A pull rod works the upper arm of our palletizing robot, and needs an end piece at each pin. The rod is S355 box section, 80 x 40 x 4 mm with 8 mm outer corners, and its end stands 95 mm from the pin's axis. It pulls up to 50 kN, thousands of times a day, while the pin swings through 140°.

Measure along the pin from the face it stands on. A sealed roller bearing, 90 outside and 28 wide, sits from 12 to 40 mm, and the rod's centreline runs through its middle at 26. Towards the face comes a lip seal, 80 outside and 8 wide, starting at 3 mm. On the far side a cover with a 90 mm spigot, 9 mm long, is held by four M5 screws on a 106 mm circle. Stay at least 2 mm off the face. Two per robot, 200 a year.

Bearing, seal and cover, with 1 mm of room between seal and bearing, stack up to 46 mm, so that is the thickness. The seat is bored 37 mm deep from the cover's side and ends at a 9 mm lip, which stops the bearing and holds the seal in its 80 mm bore. Everything goes in from straight above or below.

The outside is 122 mm across. Beside the bearing this leaves 2 x (16 x 37 + 21 x 9) = 1,560 mm², so 50 kN gives 32 MPa of direct pull. That is modest, as a ring also bends and the load repeats.

S355 welds to the rod without trouble, and milling from plate suits a flat piece with one deep bore. The neck is 96 x 46 at the rod, leaving a ledge all round an 80 x 25 mm flat bar for the weld.

The bar takes the place of the box section, which is too weak at this joint. The box's 855 mm² would carry 58 MPa at 50 kN, and a box fillet-welded to an end piece is rated at about 36 MPa for two million pulls. It would crack after some 2,000,000 x (36 / 58)³ = 480,000, within a year, and let the upper arm drop. So the rod's designer is asked for a flat bar of S355, 80 x 25 mm and as long as the box, bevelled on both faces at its ends and welded right through. That gives 50,000 / 2,000 = 25 MPa, where such a weld stands about 37 MPa without end. The price is weight: 15.7 kg a metre, against the box's 6.7. Until the bar is agreed, no eye is welded to a rod, as the box would fit this neck too.

A welding jig sets the bar both ways, and holds it within 1 mm of the bearing's middle: 1 mm off adds 50,000 x 1 / (80 x 25² / 6) = 6 MPa of bending, which makes 31. A tongue wouldn't line up every box either: rolled box may be 0.5 mm low and 10% thick in the wall, which leaves 39.5 - 2 x 4.4 = 30.7 mm for a tongue of 31.4. Steel this thick is preheated to about 100 °C, and as so much weld can pull the bearing's seat out of round, the seat is bored to size afterwards.

The model, in FreeCAD:

```python
"""Parallel rod eye."""

import math
import FreeCAD as App
import Part
from FreeCAD import Vector

DRILL_POINT = math.tan(math.radians(31))
PITCH = {3: 0.5, 4: 0.7, 5: 0.8, 6: 1, 8: 1.25, 10: 1.5, 12: 1.75, 16: 2, 20: 2.5, 24: 3}
SEATED = 0.01
BEARING_D = 90
EYE_D, EYE_T, EYE_GAP, EYE_LIP, EYE_SCREW_R = 122, 46, 3, 9, 53
EYE_BORE = BEARING_D - 2 * SEATED
ROD_NECK = 95


def polar(r, a, x=0, y=0, z=0):
    return Vector(x + r * math.cos(a), y + r * math.sin(a), z)


def circle_of(count, r, start=0.0):
    return [polar(r, math.radians(start + 360 * k / count)) for k in range(count)]


def holes(points, z, d, depth):
    return [Part.makeCylinder(d / 2, depth, Vector(p.x, p.y, z - depth)) for p in points]


def tapped(points, z, d, depth):
    """Metric coarse threads; a blind one is drilled two pitches deeper."""
    core = round(d - PITCH[d] + 0.001, 1) / 2
    drilled = depth + 2 * PITCH[d]
    point = core * DRILL_POINT
    tools = holes(points, z, d, depth) + holes(points, z, 2 * core, drilled)
    for p in points:
        tools.append(Part.makeCone(0, core, point, Vector(p.x, p.y, z - drilled - point)))
    return tools


def seat(point, z, d, depth, lead=1.0):
    """Bored seats with a lead-in."""
    mouth = Part.makeCone(d / 2, d / 2 + lead, lead, Vector(point.x, point.y, z - lead))
    return holes([point], z, d, depth) + [mouth]


EYE_OUT = EYE_GAP + EYE_T
LIP_D = 80
PARALLEL_W = 80  # of the flat bar, 25 thick, that is welded right through to the neck's end


def rod_eye(neck):
    """The bearing eye; its neck points along x."""
    r, corner = EYE_D / 2, 4
    x, y = ROD_NECK - corner, neck / 2 - corner
    # direction from the circles' centres to the lower tangent line
    a = math.atan2(-y, x) - math.acos((r - corner) / math.hypot(x, y))
    z = EYE_GAP

    eye_low, eye_high = polar(r, a, z=z), polar(r, -a, z=z)
    low_start, low_end = polar(corner, a, x, -y, z), polar(corner, 0, x, -y, z)
    high_start, high_end = polar(corner, 0, x, y, z), polar(corner, -a, x, y, z)
    outline = Part.Wire([
        Part.LineSegment(eye_low, low_start).toShape(),
        Part.Arc(low_start, polar(corner, a / 2, x, -y, z), low_end).toShape(),
        Part.LineSegment(low_end, high_start).toShape(),
        Part.Arc(high_start, polar(corner, -a / 2, x, y, z), high_end).toShape(),
        Part.LineSegment(high_end, eye_high).toShape(),
        Part.Arc(eye_high, Vector(-r, 0, z), eye_low).toShape(),
    ])
    body = Part.Face(outline).extrude(Vector(0, 0, EYE_T))

    centre = Vector(0, 0, 0)
    for tool in (
        seat(centre, EYE_OUT, EYE_BORE, EYE_T - EYE_LIP)
        + tapped(circle_of(4, EYE_SCREW_R, 45), EYE_OUT, 5, 13)
        + holes([centre], EYE_OUT, LIP_D, EYE_T)
    ):
        body = body.cut(tool)
    return body.removeSplitter()


result = rod_eye(PARALLEL_W + 16)  # the bearing's seat is bored to size after welding
Part.show(result)
```
